A camera head rises 300 mm out of a robot's mast, pushed by an actuator. This part runs beside the actuator, keeps the head upright and facing forward, and brings its cable down. Datum: the column's top, with the head fully raised.

- A plastic bush for a 32 mm sliding member reaches from 3 mm above the datum to 110 mm below it.
- The head's underside is 360 mm above the datum. Its socket is 32.1 mm across and 14 mm deep, with a set screw. It opens into the head's inside, which is dried and leak-tested.
- The actuator's axis is 54 mm away; it pushes with up to 150 N.
- A 5 mm cable passes through and must not chafe.
- With the head lowered, the cable's coil of four turns must still fit under this part, above a level 459 mm below the datum.
- Rain, spray and soot.
- 120 a year.

With the head fully up the bush should still be filled, since that is when a knock has the longest lever. That sets the length: 14 in the socket, 360 up to the head and 110 in the bush make 484 mm. Lowered, the tube ends 410 mm below the column's top, which leaves 49 mm for the cable's coil; its four turns need 25 mm when closed, since the cable lies five deep where the coil starts and ends.

Stock stainless tube, 32 mm outside and 28 mm inside, needs only sawing, rounding at its ends and blackening. Its drawn surface slides in the bush, and it can't rust where the sliding would rub off a coating.

If the head jams, the actuator's 150 N at 54 mm bends the tube with 8.1 N m. Its section modulus is 1,332 mm³, so that is 6 MPa, and a 2 mm wall is ample. The 28 mm bore leaves the 5 mm cable plenty of room.

The cable bends over the bore's lower edge on its way out to its coil, and would chafe on a square one. So the bore's edges are rounded to a 1 mm radius before the tube is blackened, and at both ends, so that either may go down.

An open bore would also let the column's damp air and soot into the head. So a rubber sealing plug for a 28 mm bore and a 5 mm cable closes its top end, pushed in flush so that it takes no room in the head, and the tube is set in its socket with sealant.

The model, in OpenSCAD:

```openscad
// Guide tube.
//
// z points up from the tube's lower end, which lies 110 mm below the column's top when the head is fully raised.

$fn = 96;

GUIDE_D = 32;
GUIDE_LENGTH = 484;
BORE_EDGE_R = 1;  // the cable bends over the bore's lower edge

bore = GUIDE_D - 4;  // a sealing plug closes its top end round the cable
d = GUIDE_D;
length = GUIDE_LENGTH;

// The tube's wall, with both of the bore's edges rounded.
module wall() {
    hull() {
        for (y = [BORE_EDGE_R, length - BORE_EDGE_R])
            translate([bore / 2 + BORE_EDGE_R, y])
                circle(r = BORE_EDGE_R);
        translate([bore / 2 + BORE_EDGE_R, 0])
            square([(d - bore) / 2 - BORE_EDGE_R, length]);
    }
}

rotate_extrude()
    wall();
```
